End cover for a folding machine's cabinet, on the side where a tray rides up and down outside. It closes the end between two wooden corner posts and keeps fingers away from the lift. Dimensions: x outward from the cabinet's centre, y across, z from the ground.
- Outer face x 547; posts of radius 22 start at y ±328 and x 525. Their screws: x 535, z 440/775 at y −328, z 428/763 at y +328.
- Floor plate: underside z 391.5, M4 at x 536.5, y ±200.
- Deck: top z 815, edge x 524.5.
- Supports: M5, ends at x 545.5, y ±275, z 778.
- Tray supports pass through at |y| 186.7 to 193, moving between z 422 and 785. Leave 25 mm below them, so that no finger is crushed.
- Photocell: y −36, z 800, looking outward, 10 mm lens.

Dry, linty room; 150 a year.

It is a light closing panel that is seen and touched, so 1.5 mm DC01 is enough. It is laser-cut, bent and powder coated. The top edge is rolled to the posts' 22 mm radius and ends at the deck. At the bottom a 17 mm lip goes under the floor plate and takes its screws. Narrow flanges at both sides lie against the posts, so the posts are screwed on from inside and their screws don't show.

The tray's supports need two long openings. Each slot is 8 mm wide, which leaves 0.85 mm on either side of the moving metal. By ISO 13857 a finger can still reach up to 20 mm through it. It runs from z 397 to 810: 25 mm below the lowest position and 25 mm above the highest. That takes it into the rolled edge, which starts at z 793. A slot that only clears the supports, to z 787, leaves 2 mm above them. That is 23 mm too little: a fingertip above a rising support is crushed against the slot's upper end.

The photocell looks straight through the rolled edge. A window there, 14 mm wide and about 13 mm high, clears its lens.

CAD program (FreeCAD, mm):

```python
"""Stacker cover. It is drawn at the cabinet's -x end: the brief's x, counted outward, is -x here."""

import FreeCAD as App
import Part
from FreeCAD import Vector

HALF_L, HALF_W = 547, 350
DECK_Z, BOTTOM_Z = 815, 390
EDGE_R = 22  # upper edges and corner trims
RIM_X, RIM_Y, RIM_Z = HALF_L - EDGE_R, HALF_W - EDGE_R, DECK_Z - EDGE_R
COVER_T = 1.5
SEAM = 0.5
END_LIP = 17
TRIM_FLANGE_X = 526
TRIM_FLANGE_GAP = 6
BEND_RELIEF = 4.5
COVER_SCREW_Y = 275
COVER_SCREW_Z = 778
LIP_SCREWS = [(x, y) for x in (-536.5, 536.5) for y in (-200, 200)]
TRIM_SCREW_X, TRIM_SCREW_ZS, TRIM_STAGGER = RIM_X + 10, (440, 775), 12
CARRIAGE_HALF = 189
PHOTOCELL_Y = -36
WINDOW_W, WINDOW_RISE = 14, (2, 26)  # for its beam, in the cover's rolled edge
TRAY_BRACKET_T = 4
ARM_T = 2
ARM_Y = CARRIAGE_HALF - 0.3
TRAY_SLOT_W, TRAY_SLOT_Z = 8, (397, 810)  # leaves a finger 25 mm below and above the tray's supports
CLEAR = {2.5: 2.9, 3: 3.4, 4: 4.5, 5: 5.5, 6: 6.6, 8: 9}
UP = Vector(0, 0, 1)


def block(xs, ys, zs):
    size = [abs(b - a) for a, b in (xs, ys, zs)]
    return Part.makeBox(*size, Vector(min(xs), min(ys), min(zs)))


def bore(d, points, way, depth):
    return [Part.makeCylinder(d / 2, depth, Vector(*p), way) for p in points]


def outline(origin, u, v, points):
    """A closed face through (u, v) or (u, v, corner radius); rounded corners are square ones."""
    corners = [origin + u * p[0] + v * p[1] for p in points]
    spots = []
    for k, p in enumerate(points):
        corner = corners[k]
        r = p[2] if len(p) > 2 else 0
        a = (corners[k - 1] - corner).normalize() * r
        b = (corners[(k + 1) % len(points)] - corner).normalize() * r
        spots.append((corner + a, corner + (a + b) * (1 - 0.5 ** 0.5), corner + b))
    edges = []
    for before, corner in zip(spots[-1:] + spots, spots):
        if (corner[0] - before[2]).Length > 1e-6:
            edges.append(Part.LineSegment(before[2], corner[0]).toShape())
        if (corner[2] - corner[0]).Length > 1e-6:
            edges.append(Part.Arc(*corner).toShape())
    return Part.Face(Part.Wire(edges))


def rectangle(us, vs, r=0):
    return [(us[0], vs[0], r), (us[1], vs[0], r), (us[1], vs[1], r), (us[0], vs[1], r)]


def folded(points, t):
    """The section of a sheet whose outside runs through the points, with the metal on the left; bends have an inside radius of t, or the one given."""
    spots = [Vector(p[0], p[1], 0) for p in points]
    ways = [(b - a).normalize() for a, b in zip(spots, spots[1:])]
    outer, inner = [], []
    for k, p in enumerate(points):
        a, b = ways[max(k - 1, 0)], ways[min(k, len(ways) - 1)]
        left, turn = Vector(-a.y - b.y, a.x + b.x, 0) * (t / (1 + a.dot(b))), a.cross(b).z
        r = p[2] if len(p) > 2 else t
        outer.append((p[0], p[1], 0 if abs(turn) < 1e-9 else r + t * (turn > 0)))
        inner.append((p[0] + left.x, p[1] + left.y, 0 if abs(turn) < 1e-9 else r + t * (turn < 0)))
    return outer + inner[::-1]


def end_cover(side):
    """The panel with its rolled top, the lip under the floor, the flanges for the corner posts and the screw holes; side is the sign of x."""
    out = Vector(side, 0, 0)
    section = [(HALF_L - END_LIP, BOTTOM_Z), (HALF_L, BOTTOM_Z), (HALF_L, DECK_Z, EDGE_R - COVER_T), (RIM_X, DECK_Z)]
    flanges = [(TRIM_FLANGE_X, -RIM_Y), (HALF_L, -RIM_Y), (HALF_L, RIM_Y), (TRIM_FLANGE_X, RIM_Y)]

    panel = outline(Vector(0, -(RIM_Y - SEAM), 0), out, UP, folded(section, COVER_T))
    panel = panel.extrude(Vector(0, 2 * (RIM_Y - SEAM), 0))
    panel = panel.cut([
        block((side * RIM_X, side * HALF_L), (s * (RIM_Y - BEND_RELIEF), s * RIM_Y), (BOTTOM_Z, RIM_Z - 4))
        for s in (-1, 1)
    ])

    posts = outline(Vector(0, 0, BOTTOM_Z + TRIM_FLANGE_GAP), out, Vector(0, 1, 0), folded(flanges, COVER_T))
    posts = posts.extrude(UP * (RIM_Z - BOTTOM_Z - 2 * TRIM_FLANGE_GAP))

    holes = []
    for s in (-1, 1):
        holes += bore(3.9, [(side * TRIM_SCREW_X, s * RIM_Y, z - TRIM_STAGGER * (s != side)) for z in TRIM_SCREW_ZS], Vector(0, -s, 0), COVER_T)
    holes += bore(CLEAR[5], [(side * HALF_L, s * COVER_SCREW_Y, COVER_SCREW_Z) for s in (-1, 1)], Vector(-side, 0, 0), COVER_T)
    holes += bore(CLEAR[4], [(x, y, BOTTOM_Z) for x, y in LIP_SCREWS if x * side > 0], UP, COVER_T)
    return panel.fuse(posts).removeSplitter().cut(holes)


middle = (ARM_Y - ARM_T + CARRIAGE_HALF + TRAY_BRACKET_T) / 2
slot = rectangle((middle - TRAY_SLOT_W / 2, middle + TRAY_SLOT_W / 2), TRAY_SLOT_Z, 1)
cover = end_cover(-1)
for s in (-1, 1):
    opening = outline(Vector(-HALF_L - COVER_T, 0, 0), Vector(0, s, 0), UP, slot)
    cover = cover.cut(opening.extrude(Vector(EDGE_R, 0, 0)))  # deep enough to pass through the rolled edge
beam = [(-RIM_X, RIM_Z)] + [(-RIM_X - 30, RIM_Z + rise) for rise in WINDOW_RISE]
window = outline(Vector(0, PHOTOCELL_Y - WINDOW_W / 2, 0), Vector(1, 0, 0), UP, beam)
cover = cover.cut(window.extrude(Vector(0, WINDOW_W, 0)))

result = cover
Part.show(result)
```
